We need the piece that ties a museum model's round foot to the gallery floor. Take the floor and the anchor circle's centre as datum. Six M10 anchors stand on a 388 mm circle, 60 degrees apart, and their heads must not stand above the piece.

The foot is a steel cap that drops over it. Its plate comes to rest 25 mm above the floor. Its skirt has a 438 mm bore and may be a few millimetres out of round. Twelve M8 screws point inward through the skirt, 14 mm above the floor and 30 degrees apart.

The foot must go on at any heading, and then be centred and pulled down by those screws alone. The model weighs about 55 kg and leans with about 65 N m about that centre. Indoors; one a year.

Free heading rules out holes that must meet the screws, so the screws need a continuous surface. I cut a groove round the rim from 7 to 22 mm above the floor, with a 76 degree slope that overhangs the screw tips. Pressed inward, they centre the foot and draw it down.

The ring is 432 mm across, which leaves the skirt 3 mm a side for its roundness. It is 25 mm thick, so the foot plate rests on its top face. A 2 mm chamfer leads the skirt on.

The rim is only 12 mm wide, and 8.3 mm at the groove's deepest point. Six 30 mm lugs, blended in with 8 mm radii, carry the anchors in countersunk holes.

It is milled from aluminium plate: the dovetail needs a cutter that reaches under the edge, and laser cutting cannot do that.

The model, in build123d:

```python
"""Floor ring. Anchored to the floor; the foot drops over it at any heading, and is clamped to it by the rim screws."""

import math
from collections import namedtuple
from build123d import *

def sin(a):
    return math.sin(math.radians(a))


def cos(a):
    return math.cos(math.radians(a))


def tan(a):
    return math.tan(math.radians(a))


def polar(r, a, z=0):
    return (r * cos(a), r * sin(a), z)


CLEAR = {3: 3.4, 3.5: 3.9, 4: 4.5, 5: 5.5, 6: 6.6, 8: 9.0, 10: 11.0}  # ISO 273 medium
SINK = 2.24  # ISO 10642 head, times the thread
POINT = 118
FOOT_D = 450
FOOT_H = 31
FOOT_T, SKIRT_T, RING_W, RING_CHAMFER = 6, 6, 12, 2
RING_PLAY = 3  # a side, for the rolled and welded skirt; the rim screws take it up
RING_T = FOOT_H - FOOT_T
RING_R = FOOT_D / 2 - SKIRT_T - RING_PLAY
DOVETAIL, DOVETAIL_Z = 76, (7, 22)  # the rim screws bear under this slope and draw the foot down
ANCHOR_R, ANCHOR_ANGLES, ANCHOR_LUG_D, ANCHOR_LUG_R = 194, [60 * k for k in range(6)], 30, 8  # for the gallery's M10 floor anchors
Drilling = namedtuple("Drilling", "at along d depth tap thread sink ream", defaults=(0, 0, 0, 0))
DOWN = (0, 0, -1)
ON_FLOOR = (Align.CENTER, Align.CENTER, Align.MIN)


def through(at, along, d, wall, sink=0):
    return Drilling(at, along, d, wall + 0.5, sink=sink)


def countersunk(at, along, size, wall):
    return through(at, along, CLEAR[size], wall, sink=SINK * size)


def drill(holes):
    """Drills the holes in the part that is being built."""
    for h in holes:
        mouth = Plane(h.at, z_dir=h.along)
        with Locations(mouth):
            Cylinder((h.ream or h.d) / 2, h.depth, align=ON_FLOOR, mode=Mode.SUBTRACT)
            if h.tap:
                Cylinder(h.tap / 2, h.thread, align=ON_FLOOR, mode=Mode.SUBTRACT)
            if h.sink:
                Cone(h.sink / 2, 0, h.sink / 2, align=ON_FLOOR, mode=Mode.SUBTRACT)
        with Locations(mouth.offset(h.depth)):
            Cone(h.d / 2, 0, h.d / 2 / tan(POINT / 2), align=ON_FLOOR, mode=Mode.SUBTRACT)


FLOOR_RING_HOLES = [countersunk(polar(ANCHOR_R, a, RING_T), DOWN, 10, RING_T) for a in ANCHOR_ANGLES]


def dovetail_radius(z):
    return RING_R - (DOVETAIL_Z[1] - z) / tan(DOVETAIL)


with BuildPart() as ring:
    with BuildSketch() as sketch:
        Circle(RING_R)
        Circle(RING_R - RING_W, mode=Mode.SUBTRACT)
        with PolarLocations(ANCHOR_R, len(ANCHOR_ANGLES)):
            Circle(ANCHOR_LUG_D / 2)
        fillet(sketch.face().inner_wires()[0].vertices(), ANCHOR_LUG_R)
    extrude(amount=RING_T)
    chamfer(ring.faces().sort_by(Axis.Z)[-1].outer_wire().edges(), RING_CHAMFER)
    with BuildSketch(Plane.XZ):
        low, high = DOVETAIL_Z
        Polygon((dovetail_radius(low), low), (RING_R + 1, low), (RING_R + 1, high), (RING_R, high), align=None)
    revolve(axis=Axis.Z, mode=Mode.SUBTRACT)
    drill(FLOOR_RING_HOLES)

result = ring.part
```
